The elbow of a robot arm is worked by a short screw drive that swings a few degrees on two trunnions. This part closes the drive's upper end and hangs it between the arm's legs. The drive's tube is 44 mm outside and 40 mm inside, with four M3 threads on a 52 mm circle. Its upper bearing, 37 mm in diameter and 9 mm wide, must be held at the tube's end. A ring encoder, 32 mm across, sits above the bearing, with a 6 mm round bump 12.5 mm off centre and leads to bring out. The trunnions are 8 mm shoulder screws with M6 threads, on an axis 9 mm above the tube's end. They run in bushes that begin 22.1 mm from the middle and are 9.5 mm long. A plate lies 14 mm above that axis. Peak thrust is 5,400 N. 100 a year.

Each trunnion carries 2,700 N in the middle of its bush, about 5 mm outside the cap. Held by the thread alone, the screw would bend at its thinnest place. So the shoulder continues 10 mm into a reamed 8 mm seat, and the M6 thread only clamps. The seat's mouth sees about 235 MPa, which calls for 7075.

The block is 44 mm wide, which leaves 0.1 mm to each bush. It is 18 mm high, with the trunnions at half height, and its corners stay under the plate when the drive swings.

Below it a ring enters the tube and holds the bearing. Its wall is only 1.5 mm, but the tube backs it all round. A 3.5 mm recess houses the encoder, and a 7 mm hole takes its bump and leads out the leads. The four M3 heads are sunk. Milling from both sides reaches everything but the trunnions' seats, which are drilled and reamed from the flanks.

CAD program (CadQuery, mm):

```python
"""Trunnion cap."""

import cadquery as cq

CLEAR = 3.4
HEAD = 5.5
SHOULDER_THREAD = 6  # ISO 7379
SHOULDER_LENGTH, SHOULDER_FREE = 20, 10  # at a pivot; the rest of the shoulder sits in a seat, and spares the thread the bending
SHOULDER_SEAT = 8
TRUNNION_CAP = 18

motor = 40
housing = 44
lugs = (4, 52)  # count, circle
bearing = (20, 37, 9)
cavity = bearing[1] - 5
half = housing / 2

cap = (
    cq.Workplane("XY")
    .box(housing, housing + 2, TRUNNION_CAP, centered=(True, True, False))
    .edges("|Z")
    .fillet(2)
)

# The part of a cap that enters the housing below z = 0 and holds a bearing.
r, seat_r, width = motor / 2 - 0.02, bearing[1] / 2, bearing[2]
spigot = (
    cq.Workplane("XZ")
    .polyline([
        (seat_r, 0),
        (r, 0),
        (r, 0.3 - width),
        (r - 0.3, -width),
        (seat_r + 0.3, -width),
        (seat_r, 0.3 - width),
    ])
    .close()
    .revolve(360, (0, 0), (0, 1))
)
cap = cap.union(spigot).cut(cq.Workplane("XY").circle(cavity / 2).extrude(3.5))

# A counterbored clearance hole for a socket screw, whose head bears at the given level.
top = cq.Workplane("XY", origin=(0, 0, TRUNNION_CAP))
cap = (
    cap.copyWorkplane(top)
    .polarArray(lugs[1] / 2, 45, 360, lugs[0])
    .cboreHole(CLEAR, HEAD + 0.5, 4)
)

# Place and diameter of the encoder's turn counter. The passing magnets power it, so it counts with the supply off.
bore = bearing[0] - 2
counter_y, counter_d = (bore + cavity) / 4, (cavity - bore) / 2 - 1
cap = cap.copyWorkplane(top).moveTo(0, counter_y).hole(counter_d + 1, TRUNNION_CAP)

# For a pair of shoulder screws that face each other.
seat_depth = SHOULDER_LENGTH - SHOULDER_FREE
cap = (
    cap.copyWorkplane(cq.Workplane("YZ", origin=(half, 0, TRUNNION_CAP / 2)))
    .cboreHole(SHOULDER_THREAD, SHOULDER_SEAT, seat_depth)
    .copyWorkplane(cq.Workplane("ZY", origin=(-half, 0, TRUNNION_CAP / 2)))
    .hole(SHOULDER_SEAT, seat_depth)
)

result = cap
```
